- Seals a plastic end cover to the rear face of a motor's cast housing against coolant splash, IP65.
- The housing's rim, from the motor's axis: outside an octagon 127.5 mm across flats, inside one of 120.6 mm, with flats at 0° and every 45°.
- Four M3 screws at radius 59, at 45° + 90°k. Round each, the rim swells inward to give 3.9 mm of land from the screw's centre.
- Four counterbores for the tie bolts, 9 mm in diameter, open in the same face at radius 61.5, at 22.5° + 90°k. They cut about 1 mm into the rim from inside.
- The cover has collars 5 mm in diameter round these screws. They stand on the housing and hold the gap at 1.3 mm.
- The cover is moulded and not perfectly flat, and four small screws must close it.
- Housing up to about 100 °C.
- One a motor, 40,000 a year.

Four M3 screws on a plastic cover can't squeeze solid rubber evenly round a rim of this length. Closed-cell silicone sponge needs little force, follows an uneven moulding and stands the heat. It is cut from sheet on a steel-rule die.

The sheet is 2 mm thick. The collars stop the cover at 1.3 mm, so the sponge is squeezed by 35 % however hard the screws are turned.

The outline follows the rim, just inside its outer edge, and gives a band 3.2 mm wide along the flats. Beside the tie bolts' counterbores it overhangs by 1 mm, and 2.2 mm still lies on metal. At the screws it swells inward with the metal. Holes of 5 mm fit the collars, which also keep the soft ring in place. The narrowest sponge, beside a collar, is 1.4 mm, and it runs all round the hole, so water at a screw stays outside.

CAD program (CadQuery, mm):

```python
"""Cover gasket."""

from math import cos, radians, sin
import cadquery as cq

FLATS = 127  # across the eight-sided body
CAST_CORNER = 3
ROOM_FLATS = 120.6
LUG_ANGLE = 50
SPONGE = 2
COVER_SCREW_R = 59
COVER_LUG_R = 3.9
COVER_STOP_D = 5  # collars that pass the gasket and stand on the housing


def polar(r, angle):
    return r * cos(radians(angle)), r * sin(radians(angle))


def ring_of(r, count, first=0):
    return [polar(r, first + 360 * k / count) for k in range(count)]


def octagon(flats):
    return (
        cq.Workplane("XY")
        .polygon(8, flats / cos(radians(22.5)))
        .extrude(SPONGE)
        .rotate((0, 0, 0), (0, 0, 1), 22.5)
    )


def room_inside(lugs, size):
    """The inside of a housing, with a lug of this size round each hole, given by its radius and angle."""
    room = octagon(ROOM_FLATS)
    for r, angle in lugs:
        lug = (
            cq.Workplane("XY")
            .polyline([(0, 0), polar(20, -LUG_ANGLE), polar(20, LUG_ANGLE)])
            .close()
            .extrude(SPONGE)
            .translate((r - size / sin(radians(LUG_ANGLE)), 0, 0))
            .rotate((0, 0, 0), (0, 0, 1), angle)
        )
        room = room.cut(lug)
    return room.edges("|Z").fillet(size - 0.8)


COVER_LUGS, COVER_SCREWS = ([(COVER_SCREW_R, 45 + 90 * k) for k in range(4)], COVER_LUG_R), ring_of(COVER_SCREW_R, 4, 45)

stops = cq.Workplane("XY").pushPoints(COVER_SCREWS).circle(COVER_STOP_D / 2).extrude(SPONGE)

gasket = (
    octagon(FLATS)
    .edges("|Z")
    .fillet(CAST_CORNER + 1)
    .cut(room_inside(*COVER_LUGS))
    .cut(stops)
)

result = gasket
```
